We need 16,000 small guides a year for the flat lock rods inside sheet-steel cabinet doors. Each rod is 13 x 4 mm, over 500 mm long, and slides about 20 mm along the door whenever the handle turns. The middle of its thickness runs 20 mm above the door's inner face. The door is a pan with 27 mm of depth inside, and nothing may stand out of it. When someone pulls on the locked door, the rod presses on a guide with about 15 N, toward or away from the door's skin. The guide is fixed to that 1 mm steel skin before the door is powder coated, so its opening gets painted too, with a coat of about 0.08 mm on each face.

Sixteen thousand a year pays for a progressive die, so the guide is shaped for one: an L of 1 mm DC01 strip, 22 mm wide, pierced, bent once and cut off. The foot serves as the carrier between stations. Its 4 mm hole pilots the strip, and later locates the guide for welding.

The upright has a closed slot of 13.8 x 4.6 mm, centred 20 mm above the door's skin. Paint takes 0.16 mm of each size, so the rod keeps more than 0.4 mm of play and won't bind. About 4 mm of metal is left around the slot's sides and top, ample for 15 N. The whole guide is 26.5 mm high and stays 0.5 mm inside the door's edge.

The 18 mm foot gives room for the weld. Guides are tumbled first, so that no burr scrapes the rod.

The part in FreeCAD (millimetres):

```python
"""Rod guide. z = 0 is the outer face of the door's skin; the foot stands on the inner face, at z = SHEET."""

import math

import FreeCAD as App
import Part
from FreeCAD import Vector

SHEET = 1
PLATE = 3
FLANGE = 15
LEAF_D = 28
ROD_W = 13
ROD_T = 4
ROD_DEPTH = 19
ROD_Y = ROD_DEPTH + ROD_T / 2
ROD_SLOT = (ROD_W + 0.8, ROD_T + 0.6)

# Sheet folded at right angles
width = ROD_W + 9
x = -width / 2
c45 = math.sqrt(0.5)
p1 = Vector(x, 0, LEAF_D - 0.5)
p2 = Vector(x, 0, 3 * SHEET)
p3 = Vector(x, 2 * SHEET, SHEET)
p4 = Vector(x, FLANGE + 3, SHEET)
p5 = Vector(x, FLANGE + 3, 2 * SHEET)
p6 = Vector(x, 2 * SHEET, 2 * SHEET)
p7 = Vector(x, SHEET, 3 * SHEET)
p8 = Vector(x, SHEET, LEAF_D - 0.5)
bend = Vector(x, 2 * SHEET, 3 * SHEET)
outer_mid = bend + Vector(0, -2 * SHEET * c45, -2 * SHEET * c45)
inner_mid = bend + Vector(0, -SHEET * c45, -SHEET * c45)
profile = Part.Wire([
    Part.LineSegment(p1, p2).toShape(),
    Part.Arc(p2, outer_mid, p3).toShape(),
    Part.LineSegment(p3, p4).toShape(),
    Part.LineSegment(p4, p5).toShape(),
    Part.LineSegment(p5, p6).toShape(),
    Part.Arc(p6, inner_mid, p7).toShape(),
    Part.LineSegment(p7, p8).toShape(),
    Part.LineSegment(p8, p1).toShape(),
])
part = Part.Face(profile).extrude(Vector(width, 0, 0))

rod_slot = Part.makeBox(
    ROD_SLOT[0], 2 * PLATE, ROD_SLOT[1],
    Vector(-ROD_SLOT[0] / 2, -PLATE, ROD_Y - ROD_SLOT[1] / 2),
)

# pilots the strip, and locates the guide for welding
pilot = Part.makeCylinder(4 / 2, 2 * PLATE, Vector(0, FLANGE - 3, -PLATE))

result = part.cut(rod_slot).cut(pilot)
Part.show(result)
```
